- Holds the upright spindle of a small vacuum centrifuge; bearings and spindle go in from below.
- Datum: spindle axis; z from the bench.
- Chamber floor: z = 135, with a well of 84 mm bore. Four M4 holes on a 110 mm circle, first at 45°. O-ring in the floor, 95 mm mean.
- Bearings: two 6001 (12 × 28 × 8) at z = 136 to 144 and 167 to 175, with a spacer between. A 28 × 1.2 internal circlip holds them from below.
- Spindle: 16 mm above z = 175.
- Room: rotor hub turns above z = 181; a magnet disc's 22 mm hub reaches z = 132.
- Loads: 21 N down from the magnets, plus the weight of spindle and rotor; 82 N rotating at z = 205.
- The well must be pumped out through this part, but not through the bearings. Spills of up to 126 ml on the floor must stay out of the well.
- Water and ethanol vapour; 800 a year.

Both bearing seats must share one axis, and that axis must stand square to the floor. So the part is turned from 6061-T6 bar, with bore, spigot and seating face cut in one chucking. It is then drilled and left bare.

- A 124 mm flange, 5 mm thick, covers the O-ring and takes the screws. A spigot 2 mm deep centres it in the well.
- The housing is 44 mm across, which leaves 8 mm of wall round the bearings. It closes to 16.5 mm round the spindle, so drips run off outside.
- The bore ends in a shoulder above the upper bearing. The circlip groove below takes the downward pull.
- A 3 mm hole rises inside the wall and leaves through the side at z = 160. The well is pumped this way. The opening lies 25 mm above the floor, while 126 ml spreads only about 3 mm deep.

The model, in CadQuery:

```python
"""Bearing plate."""

import cadquery as cq

CLEAR = {3: 3.4, 4: 4.5, 5: 5.5, 6: 6.6}  # clearance holes
PAN_Z = 135
WELL_R = 42
PLATE_R, PLATE_T, SPIGOT, HOUSING_D, HOUSING_TOP = 62, 5, 2, 44, 179
BLEED_D, BLEED_R, BLEED_Z = 3, 18, 160
BEARING, BEARING_Z, CLIP = (12, 28, 8), (136, 167), (29.4, 1.2)  # 6001 with two seals and C3 clearance, and its DIN 472 ring
SPINDLE_D = 16
SHOULDER_Z, CLIP_Z = BEARING_Z[1] + BEARING[2], BEARING_Z[0] - CLIP[1]

LIP_D = BEARING[1] - 4
PLATE_OUTSIDE = [(LIP_D / 2, HOUSING_TOP), (HOUSING_D / 2, HOUSING_TOP - 2), (HOUSING_D / 2, PAN_Z + PLATE_T + 3),
                 (HOUSING_D / 2 + 3, PAN_Z + PLATE_T), (PLATE_R - 0.5, PAN_Z + PLATE_T), (PLATE_R, PAN_Z + PLATE_T - 0.5), (PLATE_R, PAN_Z)]
PLATE_BORE = [(BEARING[1] / 2 + 0.3, PAN_Z - SPIGOT), (BEARING[1] / 2, PAN_Z - SPIGOT + 0.3), (BEARING[1] / 2, SHOULDER_Z + 0.1), (LIP_D / 2, SHOULDER_Z + 0.1),
              (LIP_D / 2, SHOULDER_Z + 1), (SPINDLE_D / 2 + 0.25, SHOULDER_Z + 1), (SPINDLE_D / 2 + 0.25, HOUSING_TOP)]

plate = (
    cq.Workplane("XZ")
    .polyline([*PLATE_OUTSIDE, (WELL_R - 0.05, PAN_Z), (WELL_R - 0.05, PAN_Z - SPIGOT), *PLATE_BORE])
    .close()
    .revolve(360, (0, 0, 0), (0, 1, 0))
)

clip_groove = cq.Workplane("XY", origin=(0, 0, CLIP_Z)).circle(CLIP[0] / 2).extrude(CLIP[1] + 0.1)
screw_holes = (
    cq.Workplane("XY", origin=(0, 0, PAN_Z + PLATE_T))
    .polarArray(PLATE_R - 7, 45, 360, 4)
    .circle(CLEAR[4] / 2)
    .extrude(10, both=True)
)
plate = plate.cut(clip_groove).cut(screw_holes)

# the well is pumped this way, high above any spill, and not through the bearings
riser = (
    cq.Workplane("XY", origin=(BLEED_R, 0, PAN_Z - SPIGOT))
    .circle(BLEED_D / 2)
    .extrude(BLEED_Z + 2 - PAN_Z + SPIGOT)
)
outlet = (
    cq.Workplane("YZ", origin=(HOUSING_D / 2, 0, BLEED_Z))
    .circle(BLEED_D / 2)
    .extrude(BLEED_R - HOUSING_D / 2)
)
plate = plate.cut(riser).cut(outlet)

result = plate
```
